This part is the rear half of the tray lock on a garden dump cart. It guides the two legs of a release loop, a 10 mm rod, and limits their travel.

Origin: the tray's lower front edge, on the middle plane; x forward, z up.
- The tray floor is flat at z = 0 behind the origin, with two M8 bolts at x = -23, y = ±78.
- In front, a bracket's shelf has its underside at z = 0, and its front wall's rear face is at x = 23.5. This part is fixed to the shelf.
- The legs slide along x at y = ±60, z = -20. A 3 × 16 mm cross pin in each must come to rest with its rear at x = -36.5.
- A bar across the legs has its front face at x = -31 at rest. It must stop after 14 mm.
- Springs 14 mm across surround the legs ahead of the bar.
- A frame flange comes as near as x = -43.

Lifting a loaded tray presses each leg down with 280 N here. Mud and rain get in. 100,000 a year.

One piece of 2.5 mm S235 can guide, retain and stop the loop. Its top lies flat under the floor and on under the bracket's shelf, where it is spot welded. It is 230 mm wide and takes the two floor bolts in 9 mm holes.

The rear edge turns down into a wall 32 mm deep, 4 mm clear of the frame's flange. The legs pass through 11 mm holes, which the 16 mm pins can't follow, so the wall's front face sets the rest position. Each leg bears on it with 280/(10 × 2.5) = 11 MPa.

The stop is a tab bent down out of the plate, with its rear face at x = -17, 14 mm ahead of the bar. It is 96 mm wide, which leaves 5 mm to the spring on each side. The opening round it runs out to the front edge, so nothing lies in the way of the bend.

All of this comes off one progressive die. The plate is coated after welding.

The part in FreeCAD (millimetres):

```python
"""Lock guide. From the tray's lower front edge. The middle tab stops the spring bar."""

import math

import FreeCAD as App
import Part
from FreeCAD import Vector

FLOOR_Z = 290
LATCH_TRAVEL = 14
BOLT_HOLE = 9
NOSE_X = 74
RIB_PITCH = 52
VALLEY_Y = 1.5 * RIB_PITCH
SHEET = 2.5
LATCH_Z = 270
LATCH_Y = 60
LATCH_HOLE = 11
LOCK_HALF = 115
LOCK_FRONT = 100
LOCK_DROP = 32
LOCK_BACK, LOCK_FLOOR_X = 35, 51
STOP_W = 96
ROLL_PIN_D = 3
ROLL_PIN_X = LOCK_BACK + SHEET + ROLL_PIN_D / 2
BAR_X = ROLL_PIN_X + ROLL_PIN_D / 2
STOP_X = BAR_X + SHEET + LATCH_TRAVEL
SIDES = (1, -1)  # left, right


def strip(start, bend, bottom, t, half_width):
    """A strip that runs level from start, then bends down at the middle line x = bend."""
    way = 1 if bend > start else -1
    outer, inner = bend + way * t / 2, bend - way * t / 2
    centre = outer - way * 2 * t

    def point(x, z):
        return Vector(x, -half_width, z)

    def middle(radius):
        d = radius * math.sqrt(0.5)
        return point(centre + way * d, -2 * t + d)

    edges = [
        Part.LineSegment(point(start, 0), point(centre, 0)),
        Part.Arc(point(centre, 0), middle(2 * t), point(outer, -2 * t)),
        Part.LineSegment(point(outer, -2 * t), point(outer, bottom)),
        Part.LineSegment(point(outer, bottom), point(inner, bottom)),
        Part.LineSegment(point(inner, bottom), point(inner, -2 * t)),
        Part.Arc(point(inner, -2 * t), middle(t), point(centre, -t)),
        Part.LineSegment(point(centre, -t), point(start, -t)),
        Part.LineSegment(point(start, -t), point(start, 0)),
    ]
    profile = Part.Face(Part.Wire([e.toShape() for e in edges]))
    return profile.extrude(Vector(0, 2 * half_width, 0))


LOCK_FLOOR_BOLTS = [(LOCK_FLOOR_X - NOSE_X, s * VALLEY_Y) for s in SIDES]

front, back, stop = LOCK_FRONT - NOSE_X - 2 * SHEET, LOCK_BACK - NOSE_X + SHEET / 2, STOP_X - NOSE_X + SHEET / 2
root = stop - 2.5 * SHEET

window_w = STOP_W + 4 * SHEET
window = Part.makeBox(2 * (front - root), window_w, SHEET, Vector(root, -window_w / 2, -SHEET))
window = window.makeFillet(SHEET / 2, [e for e in window.Edges if e.BoundBox.ZLength > SHEET / 2])

floor_holes = [Part.makeCylinder(BOLT_HOLE / 2, 2 * SHEET, Vector(x, y, -SHEET)) for x, y in LOCK_FLOOR_BOLTS]
latch_holes = [
    Part.makeCylinder(
        LATCH_HOLE / 2, 2 * SHEET, Vector(back - SHEET, s * LATCH_Y, LATCH_Z - FLOOR_Z), Vector(1, 0, 0)
    )
    for s in SIDES
]

guide = strip(front, back, -LOCK_DROP, SHEET, LOCK_HALF)
# the corners at the lower edge and at the front edge
corners = [
    e
    for e in guide.Edges
    if e.BoundBox.YLength < 0.01 and (e.BoundBox.ZMax < -LOCK_DROP + 0.01 or e.BoundBox.XMin > front - 0.01)
]
guide = guide.makeFillet(SHEET, corners)
guide = guide.cut(window)
guide = guide.fuse(strip(root, stop, LATCH_Z - FLOOR_Z, SHEET, STOP_W / 2))
for hole in floor_holes + latch_holes:
    guide = guide.cut(hole)

result = guide.removeSplitter()
Part.show(result)
```
